Behind the door handle of our drying oven we want a cover plate that hides the shaft's bearing and gives the handle a neat backing. It carries none of the latch's load.

Distances are from the door's flat front face and the handle shaft's axis. A steel sleeve, 20 mm in diameter, stands out 3.5 mm round the shaft. On its end lies a 24 mm thrust washer, 1.5 mm thick, which takes the latch's pull and must stay free to bear on the sleeve alone. A 16 mm shaft collar follows. The handle's back turns through 90° in a plane 6.6 mm out. Latched, the handle reaches from 16 mm above the axis to 162 mm below, 32 mm wide at the top and 26 mm at the tip; the plate should not show beyond it. The door skin has one M4 nut, 88 mm below the axis.

The door is warm, 70 °C at most, and is wiped with alcohol. One per oven makes 2,000 a year.

The plate has to fill a gap of 6.6 mm behind a turning handle and keep out of the latch's load path. I make it 6 mm thick, which leaves 0.6 mm of running clearance.

Its outline follows the handle: 32 mm wide at the top, 25 mm at the lower end, and 151 mm long below the axis, 11 mm short of the handle's tip.

A 20.2 mm hole centres it on the sleeve, and one M4 screw at 88 mm stops it from turning. Round the sleeve a 25 mm counterbore goes down to 3 mm from the door. The washer sits at 3.5 mm, so 0.5 mm stays free under it and the pull goes into steel. The screw's counterbore is also 3 mm deep and takes nearly all of the head.

Injection moulding forms the tapered outline and both stepped holes in one shot. In glass-filled nylon a solid 6 mm plate would sink, so it is cored from behind to 2.5 mm, with a boss left round each hole.

The part in CadQuery (millimetres):

```python
"""Handle base."""

import cadquery as cq

CLEAR = {3: 3.4, 4: 4.5, 5: 5.5, 6: 6.6, 8: 9}  # clearance holes
ROOT_R = 0.5
ROSE_W, ROSE_TIP, ROSE_L, ROSE_T, ROSE_WALL, ROSE_SCREW = 32, 25, 151, 6, 2.5, 88
SLEEVE_D = 20


def loft_z(first, second, height):
    """A body with draft between two like sketches."""
    top = second.moved(cq.Location(cq.Vector(0, 0, height)))
    return cq.Workplane("XY").placeSketch(first, top).loft(ruled=True)


def tongue(w, length, tip_w, inset=0):
    """Outline of handle and base: round about the shaft, narrowing toward the lower end."""
    a, b = w / 2 - inset, tip_w / 2 - inset
    return (
        cq.Sketch()
        .polygon([(a, a), (-a, a), (-b, inset - length), (b, inset - length), (a, a)])
        .vertices(">Y")
        .fillet(a - 0.5)
        .reset()
        .vertices("<Y")
        .fillet(b - 3)
        .reset()
    )


holes = ((SLEEVE_D / 2 + 0.1, ROSE_W / 2 - 3.5, 0), (CLEAR[4] / 2, 4.6, -ROSE_SCREW))  # radius, that of the counterbore, y

# cored from behind
hollow = loft_z(
    tongue(ROSE_W, ROSE_L, ROSE_TIP, ROSE_WALL),
    tongue(ROSE_W, ROSE_L, ROSE_TIP, ROSE_WALL + 0.2),
    ROSE_T - ROSE_WALL,
)
for r, seat, y in holes:
    boss = (
        cq.Workplane("XZ", origin=(0, y, 0))
        .polyline([(0, 0), (seat + 1.6, 0), (seat + 1.9, ROSE_T), (0, ROSE_T)])
        .close()
        .revolve(360, (0, 0, 0), (0, 1, 0))
    )
    hollow = hollow.cut(boss)
hollow = hollow.faces(">Z").edges().fillet(ROOT_R)

part = loft_z(tongue(ROSE_W, ROSE_L, ROSE_TIP), tongue(ROSE_W, ROSE_L, ROSE_TIP, 0.3), ROSE_T)
part = part.faces(">Z").edges().fillet(2).cut(hollow)
for r, seat, y in holes:
    profile = (
        cq.Sketch()
        .polygon(
            [
                (0, 0),
                (r, 0),
                (r + 0.1, ROSE_T / 2),
                (seat, ROSE_T / 2),
                (seat + 0.1, ROSE_T),
                (0, ROSE_T),
                (0, 0),
            ]
        )
        .vertices(">>X[-2]")
        .fillet(ROOT_R)
        .reset()
    )
    bore = (
        cq.Workplane("XZ", origin=(0, y, 0))
        .placeSketch(profile)
        .revolve(360, (0, 0, 0), (0, 1, 0))
    )
    part = part.cut(bore)

result = part
```
